- Distributes the positive side of a 52 V battery to a drone's four motor controllers, inside its nose.
- Datum: midway between the two battery contacts; x forward, y sideways.
- Contacts: 6 mm studs at y = ±16.
- Four cable lugs on M5 studs, at x = 22 and −2, y = ±100. A fuse on a fifth, at x = 10, y = 0.
- Two support posts with 3.5 mm screws at x = 6, y = ±78.
- The negative conductor lies 14 mm higher, underside to underside. Its own posts, 8 mm thick, stand at x = −18, y = ±36, and its contact nuts reach forward to x = −12.2, y = ±16. Keep at least 2 mm from them.
- Current: 82 A a lug in hover, 170 A for seconds at full thrust.
- Damp air.
- One to a drone, 10,000 a year.

Each half of the bar carries two lugs: 165 A in hover and 340 A at full thrust. Copper 5 mm thick does this in one flat blank, and tin keeps its joints sound in damp air.

The neck is 28.5 mm wide. At the support screw's 4.2 mm hole 121 mm² is left, so the current density is 1.4 A/mm² in hover and 2.8 A/mm² at full thrust. The neck's rear edge, at x = −9.5, stays 2.7 mm from the negative contact nuts and 4.5 mm from the posts.

Beyond the neck the ends widen to 44 mm, to seat two lugs 24 mm apart. The bar is 220 mm long. Five holes are tapped M5, so a screw driven in from below becomes a stud and stays put while its nut is tightened. The contacts pass through 6.2 mm holes.

The part in FreeCAD (millimetres):

```python
"""Plus bus bar. Drawn in the drone's coordinates: the brief's datum lies at (-314, 0), and x runs rearward here, so the brief's x is -314 minus this x. The underside is at z = 0."""

import math

import FreeCAD as App
import Part
from FreeCAD import Vector

BAR_T = 5
PLUS_PINS = [(-314, -16), (-314, 16)]
PLUS_FEET = [(-320, -78), (-320, 78)]
TERMINAL_X = (-336, -312)
PLUS_Y = 100
PLUS_TAP = (-324, 0)


def outline(*corners):
    """A polygon; a corner's third number rounds it."""
    points = [Vector(x, y, 0) for x, y, r in corners]
    arcs = []
    for i, (x, y, r) in enumerate(corners):
        p = points[i]
        u = (points[i - 1] - p).normalize()
        v = (points[(i + 1) % len(points)] - p).normalize()
        half_angle = u.getAngle(v) / 2
        setback = r / math.tan(half_angle)
        middle = p + (u + v).normalize() * (r / math.sin(half_angle) - r)
        arcs.append((p + u * setback, middle, p + v * setback))
    edges = []
    for i, (start, middle, end) in enumerate(arcs):
        edges.append(Part.Arc(start, middle, end).toShape())
        edges.append(Part.LineSegment(end, arcs[(i + 1) % len(arcs)][0]).toShape())
    return Part.Face(Part.Wire(edges))


def plate(face, thickness, *holes):
    """A flat piece; holes are (diameter, centres)."""
    part = face.extrude(Vector(0, 0, thickness))
    for d, centres in holes:
        for x, y in centres:
            part = part.cut(Part.makeCylinder(d / 2, thickness + 2, Vector(x, y, -1)))
    return part


PLUS_THREADS = [(x, s * PLUS_Y) for x in TERMINAL_X for s in (-1, 1)] + [PLUS_TAP]
half = [(-304.5, 84), (-302, 90), (-302, 110), (-346, 110), (-346, 90), (-333, 82)]
pins = PLUS_PINS
feet = PLUS_FEET
threads = PLUS_THREADS

corners = [(x, y, 3) for x, y in half] + [(x, -y, 3) for x, y in reversed(half)]

result = plate(outline(*corners), BAR_T, (6.2, pins), (4.2, feet), (5, threads))
Part.show(result)
```
